Two motors above the floor of a robot's outer arm heat it round x = 155, y = ±35 mm, measured from the elbow axis, and a plate under that floor must shed the heat and also take the elbow's end stop. The elbow reducer's 113 mm pilot stands 8 mm out of the floor, an 8 mm dowel stands 9 mm out at (138, 0), and M4 threads lie at (-64, 0), (0, ±64) and (138, ±30). The inner arm passes 11 mm below the floor, another cover begins at x = 310, and at 153° either way a stop bolt with a 16 mm head, on a 128 mm radius, strikes a rubber cushion of 16 × 10 × 8 mm on the plate's flank at x = 114, with up to 198 N m about the elbow. Plan for 1,500 a year in a clean room.

Heat and a stop load together call for solid aluminium. I mill the plate from 6061-T6, ribbed side first, and paint it, with the bore, the dowel hole and the face against the floor masked: paint would close both fits and hold back heat. It is 9.5 mm thick, which leaves 1.5 mm over the inner arm.

Nine grooves, 4 mm wide and 6 deep, run across its 90 mm width from x = 151 to 219. They add 9 × 2 × 6 × 90 mm = 97 cm² of surface near the motors and leave 3.5 mm of floor.

The stop pushes on the flank with 198 / 0.114 = 1.7 kN. Countersunk M4 screws should not take that in shear. A 113 mm bore centres the plate on the reducer's pilot, and the dowel takes the turning load: 198 / 0.138 = 1.4 kN, or 20 N/mm² on its 9 mm of length.

Notches 24 mm long and 5 deep hold the cushions and leave half of their 10 mm thickness standing proud.

The model, in CadQuery:

```python
"""Ribbed plate. Cools the floor under the motors. Its flanks carry the elbow's stop cushions, so it is centred on the gear and dowelled."""

import cadquery as cq

CLEAR = {3: 3.4, 4: 4.5, 5: 5.5, 6: 6.6, 8: 9, 10: 11}
GEAR_PILOT = 113
FIN_T, FIN_RING, FIN_HALF, FIN_END, FIN_RAMP, FIN_LIP = 9.5, 72, 45, 260, (221, 245), 2.5
FIN_FIRST, FIN_PITCH, FIN_GAP, FIN_DEPTH, FIN_GAPS, FIN_STOP, FIN_NOTCH = 153, 8, 4, 6, 9, 114, (24, 5)
FIN_DOWEL = (138, 0)
DOWEL_D = 8
FIN_SCREWS = [(-64, 0), (0, 64), (0, -64), (138, 30), (138, -30)]


def ribbed_blank():
    ring = cq.Workplane("XY").circle(FIN_RING).extrude(-FIN_T)
    tongue = cq.Workplane("XY").center(FIN_END / 2, 0).rect(FIN_END, 2 * FIN_HALF).extrude(-FIN_T)
    notches = (
        cq.Workplane("XY")
        .pushPoints([(FIN_STOP, FIN_HALF), (FIN_STOP, -FIN_HALF)])
        .box(FIN_NOTCH[0], 2 * FIN_NOTCH[1], 4 * FIN_T)
        .edges("|Z")
        .fillet(3.5)
    )
    return (
        ring.union(tongue)
        .edges("|Z")
        .filter(lambda e: e.Center().x > 0)
        .fillet(12)
        .cut(notches)
    )


ramp = (
    cq.Workplane("XZ")
    .polyline([(FIN_RAMP[0], -FIN_T), (FIN_RAMP[1], -FIN_LIP), (FIN_END, -FIN_LIP), (FIN_END, -FIN_T)])
    .close()
    .extrude(FIN_HALF, both=True)
)

gaps = (
    cq.Workplane("XY", origin=(0, 0, -FIN_T))
    .pushPoints([(FIN_FIRST + k * FIN_PITCH, 0) for k in range(FIN_GAPS)])
    .box(FIN_GAP, 2 * FIN_HALF, 2 * FIN_DEPTH)
)

underside = cq.Workplane(cq.Plane(origin=(0, 0, -FIN_T), xDir=(1, 0, 0), normal=(0, 0, -1)))

plate = (
    ribbed_blank()
    .cut(ramp)
    .cut(gaps)
    .pushPoints([(0, 0)])
    .hole(GEAR_PILOT)
    .pushPoints([FIN_DOWEL])
    .hole(DOWEL_D)
    # Holes for ISO 10642 screws.
    .copyWorkplane(underside)
    .pushPoints(FIN_SCREWS)
    .cskHole(CLEAR[4], 2 * 1.12 * 4, 90)
)

result = plate
```
